Design the left end wall of a lift-off nut basket, 6,000 a year; the right end has the same interfaces mirrored, another 6,000. Datum: the drum axle and the machine's centre plane.

The wall carries two 26.9 mm cross tubes, 458 and 219 ahead, both 129 up, their ends 237.7 from centre. It also holds the edge of a bent mesh panel with 3.2 mm wires, 474 mm wide, which forms front, floor and back.

It hangs on a bracket whose inner face is 237 from centre, with a guide plate at 254.5. The bracket's front leans forward 4.5° through a point 229.4 ahead and 44.1 up. There a 7.5 mm thick horn rises to 44 mm above that point, with a 26 mm wide saddle behind it, floor at 16.5.

Stay within 650 ahead and 125 below. The basket holds at least 20 litres, weighs 230 N full, and is lifted by hand without tools. Outdoors.

Hook, tube sockets, mesh holder and handhold all lie in one wall, so it is one PP moulding: a 3 mm web with a 27 mm wide rim. The rim stands on both faces alike, so one mould serves left and right, and only the drilled rivet holes differ.

The mesh lies in a 5.6 mm groove that follows front, floor and back. Six rivets cross the groove just inboard of the edge wire and lock it in. At each one a pad closes the groove down to the wire, and a boss takes the blind end. Two more rivets hold the tubes in their 27.4 mm sockets.

The hook has an 8.5 mm slot over the 7.5 mm horn. Its end flares at 30° to find the horn when the basket is lowered. Round the hook and the hand slot the rim is only 11 mm wide; elsewhere it runs 1.5 mm inside the guide plate.

A 127 × 28 mm slot takes a hand. The sprue is drilled off and leaves a dimple.

The model, in FreeCAD:

```python
"""Left side. x runs aft and y up from the drum axle; z runs outward from the middle of the web, 239.5 from the machine's centre plane."""

import FreeCAD as App
import Part
from FreeCAD import Vector
from math import cos, radians, sin, tan

DRAFT = 0.7
SLOPE = tan(radians(DRAFT))
RIB, WEB = 2.2, 3
BORE = 27.4  # slips on the 26.9 cross tube
CUP_R = 16
M6_HOLE = 6.6
EJECTOR_D, EJECTOR_DEPTH = 8, 0.2  # round marks that the mould leaves on one face
X, Y, Z = Vector(1, 0, 0), Vector(0, 1, 0), Vector(0, 0, 1)


def located(x, y, z=0, axis=Z, angle=0):
    return App.Placement(Vector(x, y, z), App.Rotation(axis, angle))


COMB = Vector(-212, 45.5, 0)
LEAN, WALL_AHEAD = 4.5, 17.5  # the front wall, on which the basket leans
HORN_W = 7.5
HORN_TOP = 44
BACK = located(COMB.x, COMB.y, angle=LEAN) * located(-WALL_AHEAD, 0)  # on the front wall, y up along it
SIDE_W = 27
LOW_RIM_W = 11
FRONT, BOTTOM, NOSE_R, CORNER_R = -599, -114, 92, 45
TUBES = (Vector(-458, 129, 0), Vector(-219, 129, 0))
TOP = TUBES[0].y + CUP_R
SLOT_AT, SLOT_L, SLOT_W = (-359, 118), 127, 28
HOOK_PLAY = 1
HOOK_TIP = 20
HOOK_CORNER = 4
HOOK_LEAD, HOOK_FLARE = 14, 30  # the hook's end is tapered, and leads it over the horn
GROOVE, GROOVE_START, GROOVE_END = 5.6, 97, 3
EJECTORS = [(-519, 124), (-556, 104), (-473, 75), (-402, 94), (-345, 75), (-300, 94), (-241, 96), (-582, 43), (-515, 15), (-345, 15), (-290, 15),
            (-582, -19), (-582, -67), (-470, -48), (-412, -48), (-345, -48), (-290, -48), (-545, -98), (-399, -98)]
SIDE_SPRUE, SPRUE_MARK_D, SPRUE_PIP_D, SPRUE_PIP_H = (-402, 15), 9, 4, 0.6  # a pip in a ring, opposite the sprue
SPRUE_DRILL = 5.2  # cuts the sprue off and leaves a dimple
DIMPLE = SPRUE_DRILL / 2 / tan(radians(59))
WIRE = 3.2
CROSS_WIRES = 30
MESH_START, MESH_END, WIRE_STUB = 111, -8, 2
HOOP_INSET = RIB + GROOVE - WIRE / 2
RIVET_HOLE = 3.3
RIVET_DRILL = 15
RIVET_IN = 8
PAD_L, PAD_T, BOSS_T = 8, GROOVE - WIRE, 1.4  # at each rivet a pad closes the groove on that wire, and a boss takes the blind end
MESH_RIVETS = (0.3, 5.3, 24.7, 28.7)  # counted in mesh openings from the front edge
FLOOR_RIVETS = (13.5, 19.5)
RIM_DRAW = RIVET_IN * SLOPE


def polar(r, angle):
    return Vector(r * cos(radians(angle)), r * sin(radians(angle)), 0)


def on_back(x, y):
    return BACK.multVec(Vector(x, y, 0))


def closed(pieces):
    """A wire of lines (two points) and arcs (three points)."""
    return Part.Wire([Part.LineSegment(*p).toShape() if len(p) == 2 else Part.Arc(*p).toShape() for p in pieces])


def rounded(points, radius, inset):
    """The lines and arcs of a polyline that turns left, with round corners, that far inside it."""
    sides = [(b - a).normalize().cross(Z) for a, b in zip(points, points[1:])]
    pieces, start, r = [], points[0] - sides[0] * inset, radius - inset
    for corner, before, after in zip(points[1:-1], sides, sides[1:]):
        middle = (before + after).normalize()
        center = corner - middle * (radius / middle.dot(after))
        pieces += [(start, center + before * r), (center + before * r, center + middle * r, center + after * r)]
        start = center + after * r
    return pieces + [(start, points[-1] - sides[-1] * inset)]


def drafted(draw, way=1, bottom=0, top=SIDE_W):
    """A wall that thins away from the middle plane, or with way -1 a hollow that widens; draw gives its outline at an inset."""
    wires = [draw(way * z * SLOPE).translated(Vector(0, 0, z)) for z in (bottom, top)]
    return Part.makeLoft(wires, True, True)


def block(place, length, width):
    """A rectangle that starts at a place and runs along its x."""
    def rectangle(inset):
        near, far, half = inset, length - inset, width / 2 - inset
        corners = [place.multVec(Vector(x, y, 0)) for x, y in ((near, -half), (far, -half), (far, half), (near, half))]
        return closed(list(zip(corners, corners[1:] + corners[:1])))

    return rectangle


def disc(center, r):
    # the seam is turned to 75 degrees, clear of the ribs' openings and the rivet hole
    return lambda inset: Part.Wire(Part.Circle(center, Z, r - inset).toShape()).rotated(center, Z, 75)


def hand_slot(rim):
    """The hand slot with a rim of that width."""
    def slot(inset):
        r = SLOT_W / 2 + rim - inset
        reach = Vector((SLOT_L - SLOT_W) / 2, 0, 0)
        fore, aft = Vector(*SLOT_AT, 0) - reach, Vector(*SLOT_AT, 0) + reach
        aft_end = tuple(aft + polar(r, angle) for angle in (-90, 0, 90))
        fore_end = tuple(fore + polar(r, angle) for angle in (90, 180, 270))
        return closed([aft_end, (aft_end[-1], fore_end[0]), fore_end, (fore_end[-1], aft_end[0])])

    return slot


def basket_path(inset, start, end):
    """The basket's front, floor and back, that far inside its outline: from an angle on the nose to a height on the back."""
    nose = Vector(FRONT + NOSE_R, TOP - NOSE_R, 0)
    heel = on_back(0, (BOTTOM - on_back(0, 0).y) / cos(radians(LEAN)))
    arc = tuple(nose + polar(NOSE_R - inset, angle) for angle in (start, (start + 180) / 2, 180))
    return [arc] + rounded([Vector(FRONT, nose.y, 0), Vector(FRONT, BOTTOM, 0), heel, on_back(0, end)], CORNER_R, inset)


def basket_band(outer, inner, start, end, way=1, bottom=0):
    """The strip between two insets of that path."""
    def band(inset):
        a = basket_path(outer + inset, start - 5, end + 5)
        b = [piece[::-1] for piece in reversed(basket_path(inner - inset, start - 5, end + 5))]
        return closed(a + [(a[-1][-1], b[0][0])] + b + [(b[-1][-1], a[0][0])])

    # drawn too long, then cut square at both ends
    nose = Vector(FRONT + NOSE_R, TOP - NOSE_R, 0) + polar(NOSE_R - 5, start)
    nose_end = located(nose.x, nose.y, angle=start - 90)
    back_end = BACK * located(-5, end, angle=90)
    strip = drafted(band, way, bottom)
    for place in (nose_end, back_end):
        strip = strip.cut(drafted(block(place, 10, 30), -way))
    return strip


def outline(inset):
    """The edge of the whole side, that far inside it."""
    rear, notch = TUBES[1].x + CUP_R, HORN_W + HOOK_PLAY
    path = basket_path(inset, 90, HORN_TOP - notch / 2)
    tip = on_back(notch + HOOK_LEAD * tan(radians(HOOK_FLARE)), HOOK_TIP)
    hook = rounded([on_back(notch, HORN_TOP - notch / 2), on_back(notch, HOOK_TIP + HOOK_LEAD), tip,
                    Vector(rear, tip.y, 0), Vector(rear, TUBES[1].y, 0)], HOOK_CORNER, inset)
    arch = (path[-1][-1], on_back(notch / 2, HORN_TOP + inset), hook[0][0])
    corner = tuple(TUBES[1] + polar(CUP_R - inset, angle) for angle in (0, 45, 90))
    return closed(path + [arch] + hook + [corner, (corner[-1], path[0][0])])


def mesh_place(opening, inset):
    """A place on the mesh, counted in openings from its front edge, with z outward."""
    path = closed(basket_path(HOOP_INSET, MESH_START, MESH_END))
    along = WIRE_STUB + opening / (CROSS_WIRES - 1) * (path.Length - 2 * WIRE_STUB)
    for edge in path.OrderedEdges:
        if along <= edge.Length:
            break
        along -= edge.Length
    t = edge.getParameterByLength(along)
    outward = edge.tangentAt(t).cross(Z)
    return App.Placement(edge.valueAt(t), App.Rotation(Z, outward.cross(Z), outward)) * located(0, 0, HOOP_INSET - inset)


MESH_RIVET_PLACES = [mesh_place(opening, RIM_DRAW) for opening in MESH_RIVETS + FLOOR_RIVETS]
TUBE_RIVET_PLACES = [located(tube.x, TOP - RIM_DRAW, 0, X, -90) for tube in TUBES]


def rivet_pads(inset, thickness):
    """Blocks on the inner face of a rib, one at each rivet of the mesh."""
    turn = located(0, 0, 0, Y, 90)
    return [drafted(block(place * located(0, 0, RIM_DRAW - inset) * turn, RIB / 2 + thickness, PAD_L))
            for place in MESH_RIVET_PLACES]


def make_basket_side():
    """Rim, mesh groove and tube sockets stand on both faces, so one moulding serves left and right."""
    # the open space inside the rim
    hollow = drafted(lambda inset: outline(RIB + inset), -1, WEB / 2)
    walls = [basket_band(RIB / 2, 2 * RIB + GROOVE, GROOVE_START - 1.5, GROOVE_END + RIB), drafted(hand_slot(RIB))]
    walls += [drafted(disc(tube, CUP_R)) for tube in TUBES]
    for wall in walls + rivet_pads(1.5 * RIB + GROOVE, BOSS_T):
        hollow = hollow.cut(wall)

    groove = basket_band(RIB, RIB + GROOVE, GROOVE_START, GROOVE_END, -1, WEB / 2)
    for pad in rivet_pads(RIB / 2, PAD_T):
        groove = groove.cut(pad)

    # round the hook and the hand slot the rim is low
    low_hook = drafted(block(BACK * located(-2 * RIB, GROOVE_END + RIB + 40), 50, 80), -1)
    low_hook = low_hook.cut(drafted(disc(TUBES[1], CUP_R + 0.1)))
    low_slot = drafted(hand_slot(1.5 * RIB), -1)

    half = drafted(outline, top=SIDE_W / 2).cut(hollow).cut(groove).cut(drafted(hand_slot(0), -1))
    for tube in TUBES:
        half = half.cut(drafted(disc(tube, BORE / 2), -1, WEB / 2))
    for low in (low_hook, low_slot):
        half = half.cut(low.translated(Vector(0, 0, LOW_RIM_W / 2)))

    side = half.fuse(half.mirror(Vector(0, 0, 0), Z))
    for tube in TUBES:
        side = side.cut(Part.makeCylinder(M6_HOLE / 2, 2 * WEB, tube - Vector(0, 0, WEB)))

    for x, y in EJECTORS:
        side = side.cut(Part.makeCylinder(EJECTOR_D / 2, EJECTOR_DEPTH, Vector(x, y, WEB / 2 - EJECTOR_DEPTH)))
    sprue = Vector(*SIDE_SPRUE, WEB / 2 - EJECTOR_DEPTH)
    side = side.cut(Part.makeCylinder(SPRUE_MARK_D / 2, EJECTOR_DEPTH, sprue))
    pip_top_r = SPRUE_PIP_D / 2 - SPRUE_PIP_H * tan(radians(30))
    return side.fuse(Part.makeCone(SPRUE_PIP_D / 2, pip_top_r, SPRUE_PIP_H, sprue))


way = -1

side = make_basket_side()
for place in MESH_RIVET_PLACES + TUBE_RIVET_PLACES:
    rivet = Part.makeCylinder(RIVET_HOLE / 2, RIVET_DRILL + 1, Vector(0, 0, -RIVET_DRILL))
    rivet.Placement = located(0, 0, way * RIVET_IN) * place
    side = side.cut(rivet)
side = side.cut(Part.makeCone(SPRUE_DRILL / 2, 0, DIMPLE, Vector(*SIDE_SPRUE, -WEB / 2)))

result = side.removeSplitter()
Part.show(result)
```
